The wrist of a robot is built on the bench, with its motor, and then joined to the forearm. This part sits in that joint and holds the motor, which points back into the forearm.

Places are (across, up) in mm from the forearm's axis.
- Both joint faces run from (−112, −54) to (12, 54). M6 screws pass at (−97, ±44) and (1, ±28), 6 mm dowels at (−50, 45) and (−40, −45).
- The wrist has M4 threads at (−72, 45) and (−18, −45) for bench assembly.
- Motor at (−44, 0): 50 mm pilot, 3 mm high; four M4 screws on a 70 mm circle; 22 mm gear. The gear it drives is at (−74, −16), 34 mm away.
- That gear's shaft ends in a 17 mm washer level with the wrist's face and a screw head, 7 mm across and 4 high, beyond it.
- Cables, in a bundle about 7 mm thick, pass at (−87, 24).
- A cable bracket needs M4 threads at (−90, 0) and (−90, −11).

400 yearly.

Clamped between two flat faces, the part is best a flat plate with parallel sides. It is milled from 6061-T6, 124 × 108 × 10 mm, with the same outline as the joint, and painted.

The gears' 34 mm spacing depends on the motor's seat and the dowel holes. The seat is a 50 H7 recess, 3.5 mm deep for the 3 mm pilot. Behind it a 28 mm bore lets the 22 mm gear through.

Two countersunk M4 screws hold the plate to the wrist on the bench. Their heads lie flush, so the forearm still closes on a flat face. The four M6 screws then pass through 6.6 mm holes and clamp the whole joint.

On the wrist's side a recess 19 mm across and 1.5 deep clears the shaft's washer, and one of 10 mm, 5 deep, clears its screw head by 1 mm. That leaves 5 mm of plate behind the screw. A 13 mm hole passes the cables.

The part in CadQuery (millimetres):

```python
"""Motor plate."""

import math
import cadquery as cq

LEAD_IN = 0.5
DOWEL_PLAY = 0.02
CLEARANCE = {4: 4.5, 6: 6.6}


def polar(radius, angle, centre=(0, 0)):
    return centre[0] + radius * math.cos(math.radians(angle)), centre[1] + radius * math.sin(math.radians(angle))


JOINT_X, JOINT_Y, JOINT_Z = (-246, -236), (-112, 12), 54  # the motor plate between forearm and wrist housing, from the wrist centre

# places on the plate are (y, z)
NEAR_JOINT_SCREWS = [(-97, -44), (-97, 44)]
FAR_JOINT_SCREWS = [(1, -28), (1, 28)]
JOINT_DOWELS = [(-50, 45), (-40, -45)]
HYPOID_AT = (-74, -16)
J5_MOTOR_AT = polar((20 + 48) / 2, 28, HYPOID_AT)
TIE_MOUNT_SCREWS = [(-90, 0), (-90, -11)]
CABLE_WAY = (-87, 24)
MOTOR_PLATE_SCREWS = [(-72, 45), (-18, -45)]

motor_face = cq.Workplane("YZ", origin=(JOINT_X[0], 0, 0))
far_face = cq.Workplane("YZ", origin=(JOINT_X[1], 0, 0))
sink_face = cq.Workplane("ZY", origin=(JOINT_X[0], 0, 0))  # looks toward -X, with places as (z, y)

plate = (
    motor_face
    .center(sum(JOINT_Y) / 2, 0)
    .rect(JOINT_Y[1] - JOINT_Y[0], 2 * JOINT_Z)
    .extrude(JOINT_X[1] - JOINT_X[0])
    .edges("|X")
    .fillet(10)
)

# motor seat
plate = (
    plate
    .copyWorkplane(motor_face)
    .pushPoints([J5_MOTOR_AT])
    .circle(50 / 2)
    .cutBlind(3.5)
    .faces("<X")
    .edges(cq.selectors.RadiusNthSelector(-1))
    .chamfer(LEAD_IN)
    .copyWorkplane(far_face)
    .pushPoints([J5_MOTOR_AT])
    .hole(28)
    .copyWorkplane(far_face)
    .pushPoints([polar(70 / 2, angle, J5_MOTOR_AT) for angle in (45, 135, 225, 315)])
    .hole(4)
)

# screw holes
plate = (
    plate
    .copyWorkplane(far_face)
    .pushPoints(NEAR_JOINT_SCREWS + FAR_JOINT_SCREWS)
    .hole(CLEARANCE[6])
    .copyWorkplane(far_face)
    .pushPoints(JOINT_DOWELS)
    .hole(6 + DOWEL_PLAY)
    .copyWorkplane(sink_face)
    .pushPoints([(z, y) for y, z in MOTOR_PLATE_SCREWS])
    .cskHole(CLEARANCE[4], 2.24 * 4, 90)
)

# cable way
plate = plate.copyWorkplane(far_face).pushPoints([CABLE_WAY]).hole(13)

# tie mount threads
plate = plate.copyWorkplane(far_face).pushPoints(TIE_MOUNT_SCREWS).hole(4)

# room for washer and screw
result = plate.copyWorkplane(far_face).pushPoints([HYPOID_AT]).cboreHole(10, 19, 1.5, depth=5)
```
